At 4,000 a year, this sliding jaw carries the user's finger on a small air gripper. From the gripper's centreline at rod height, it runs between two still 2.5 mm rods at y = ±4.1, which close in to take up play, in a channel 8.4 mm wide from 4.5 mm below to 2 mm above; a round lever tip of 3.94 mm, about 3.7 mm below the rods, moves it from x = 8.3 to 11.7. The finger needs a mount 5 mm thick and 8 mm wide with its inner face at x = 7.55 when closed, M3 threads at 8 and 15 mm height and a 2 mm pin hole between them, and it can load the jaw with up to 116 N at 42 mm height, in a life of 10 million cycles; when open, the jaw may pass the channel's end at x = 17 by up to 2.6 mm, over a sill 3 mm below the rods.

The finger's load decides the material. At the lower M3 hole it gives 116 × 34 = 3,940 N·mm on a net section of 5 × 5 mm, about 190 MPa before the thread's notches, too much for aluminium over millions of cycles. Stainless 420 carries it, and its base can be hardened while the post and threads stay soft. The jaw is milled, then its vees and lever slot are ground. Each vee is 40° wide: both flanks touch the rod, so closing the guide also removes play in height, and a tilting jaw forces the rods apart with only 0.36 of its vertical load. The 1 mm root radius leaves room for grease. A base 15.5 mm long resists tilting. Its outer end is raised by 1.7 mm and so clears the sill by 0.3 mm. The slot for the tip is 4 mm wide, for 0.06 mm of play.

CAD program (FreeCAD, mm):

```python
"""Jaw. The right jaw; x = 0 is the end that meets the other, z = 0 the underside."""

import math
import FreeCAD as App
import Part
from FreeCAD import Vector

LEAD = 0.3  # lead-in chamfer
EDGE = 0.2  # broken edge
BODY_Z = 42.5
STROKE = 4.65
PIVOT_X = 10
LEVER_ARM = 7.5
GUIDE_FLOOR_T = 1
TRACK_D = 2.5
TRACK_Y = 4.1
TRACK_Z = 48
JAW_L, JAW_W, JAW_TOP, JAW_GAP = 15.5, 8, 52, 0.1
JAW_LIFT = 0.1  # it lies on the guide's floor until the rods lift it by this much
JAW_STEP_X, JAW_STEP_H, JAW_STEP_R = 11.3, 1.7, 2.6  # its outer end passes over the sill at the channel's end
POST_X, POST_T, POST_H, POST_ROOT_R = 7.5, 5, 15, 0.5
FINGER_M, FINGER_SINK, FINGER_PITCH, FINGER_DROP = 3, 3.4, 7, 4  # finger mounting: two M3 and a dowel hole
FINGER_DOWEL_D, FINGER_DOWEL_SINK = 2, 2.6
VEE_ANGLE, VEE_ROOT_R = 40, 1  # narrow, so that a tilting jaw spreads the walls little; the root holds grease
JAW_PLAY = 0.08  # from side to side; the rods can close in to take up as much as 0.15
JAW_SLOT_W, JAW_SLOT_DEPTH, JAW_SLOT_R = 4, 4, 1.6  # for the lever's tip
SWING = math.degrees(math.atan(STROKE / 2 / PIVOT_X))  # of a lever, to each side of upright
JAW_STROKE = 2 * LEVER_ARM * math.sin(math.radians(SWING))
TIP_X = PIVOT_X - JAW_STROKE / 2
JAW_SLOT_X = TIP_X - JAW_GAP / 2
JAW_Z = BODY_Z + GUIDE_FLOOR_T + JAW_LIFT
JAW_BASE_H = JAW_TOP - JAW_Z
JAW_H = JAW_BASE_H + POST_H
VEE_Y = TRACK_Y - JAW_PLAY / 2  # where a rod that touches both flanks lies
VEE_ROOT_Y = VEE_Y - (TRACK_D / 2 - VEE_ROOT_R) / math.sin(math.radians(VEE_ANGLE / 2))  # the centre of the root
FINGER_Z = JAW_H - FINGER_DROP - FINGER_PITCH / 2  # the dowel hole, in the jaw
SIDES = (1, -1)


def rounded(corners):
    """A face from its (point, radius) corners; radius 0 leaves a corner sharp."""
    arcs, ends = [], []
    for i, (point, radius) in enumerate(corners):
        if radius == 0:
            arcs.append(None)
            ends.append((point, point))
            continue
        before = (corners[i - 1][0] - point).normalize()
        after = (corners[(i + 1) % len(corners)][0] - point).normalize()
        half = before.getAngle(after) / 2
        reach = radius / math.tan(half)
        start, end = point + before * reach, point + after * reach
        middle = point + (before + after).normalize() * (radius / math.sin(half) - radius)
        arcs.append(Part.Arc(start, middle, end).toShape())
        ends.append((start, end))
    edges = []
    for i, arc in enumerate(arcs):
        edges.append(Part.LineSegment(ends[i - 1][1], ends[i][0]).toShape())
        if arc:
            edges.append(arc)
    return Part.Face(Part.Wire(edges))


def across(corners):
    """A solid over the jaw's width from the (x, z, radius) corners of its side view."""
    side = rounded([(Vector(x, -JAW_W / 2, z), radius) for x, z, radius in corners])
    return side.extrude(Vector(0, JAW_W, 0))


def track_mouth(at, inward):
    """The countersink that leads a guide rod into its track."""
    reach = TRACK_D / 2 + LEAD
    mouth = Part.makeCone(reach, 0, reach, at, inward)
    return mouth.rotated(at, Vector(1, 0, 0), 90)  # the seam lies in the open track


def countersunk(jaw, at, inward, diameter, sink):
    """The jaw with a 90 degree countersunk hole through its post."""
    jaw = jaw.cut(Part.makeCylinder(diameter / 2, POST_T, at, inward))
    return jaw.cut(Part.makeCone(sink / 2, 0, sink / 2, at, inward))


back, track, flank = POST_X + POST_T, TRACK_Z - JAW_Z, math.radians(VEE_ANGLE / 2)

jaw = across([
    (0, 0, LEAD),
    (JAW_STEP_X, 0, LEAD),
    (JAW_STEP_X + JAW_STEP_H, JAW_STEP_H, JAW_STEP_R),
    (JAW_L, JAW_STEP_H, LEAD),
    (JAW_L, JAW_BASE_H, 0),
    (back, JAW_BASE_H, POST_ROOT_R),
    (back, JAW_H, LEAD),
    (POST_X, JAW_H, LEAD),
    (POST_X, JAW_BASE_H, POST_ROOT_R),
    (0, JAW_BASE_H, 0),
])
jaw = jaw.makeChamfer(EDGE, [e for e in jaw.Edges if abs(abs(e.CenterOfMass.y) - JAW_W / 2) < 1e-6])

# slot for the lever's tip, with its lead-in
jaw = jaw.cut(across([
    (JAW_SLOT_X - JAW_SLOT_W / 2 - 2 * EDGE, -EDGE, 0),
    (JAW_SLOT_X + JAW_SLOT_W / 2 + 2 * EDGE, -EDGE, 0),
    (JAW_SLOT_X + JAW_SLOT_W / 2, EDGE, 0),
    (JAW_SLOT_X + JAW_SLOT_W / 2, JAW_SLOT_DEPTH, JAW_SLOT_R),
    (JAW_SLOT_X - JAW_SLOT_W / 2, JAW_SLOT_DEPTH, JAW_SLOT_R),
    (JAW_SLOT_X - JAW_SLOT_W / 2, EDGE, 0),
]))

apex = VEE_ROOT_Y - VEE_ROOT_R / math.sin(flank)
half = (TRACK_Y - apex) * math.tan(flank)
for s in SIDES:
    vee = rounded([
        (Vector(0, s * apex, track), VEE_ROOT_R),
        (Vector(0, s * TRACK_Y, track - half), 0),
        (Vector(0, s * TRACK_Y, track + half), 0),
    ])
    jaw = jaw.cut(vee.extrude(Vector(JAW_L, 0, 0)))

for x, inward in ((0, 1), (JAW_L, -1)):
    for s in SIDES:
        jaw = jaw.cut(track_mouth(Vector(x, s * VEE_Y, track), Vector(inward, 0, 0)))

for x, inward in ((POST_X, 1), (back, -1)):
    for s in SIDES:
        at = Vector(x, 0, FINGER_Z + s * FINGER_PITCH / 2)
        jaw = countersunk(jaw, at, Vector(inward, 0, 0), FINGER_M, FINGER_SINK)
    jaw = countersunk(jaw, Vector(x, 0, FINGER_Z), Vector(inward, 0, 0), FINGER_DOWEL_D, FINGER_DOWEL_SINK)

result = jaw
Part.show(result)
```
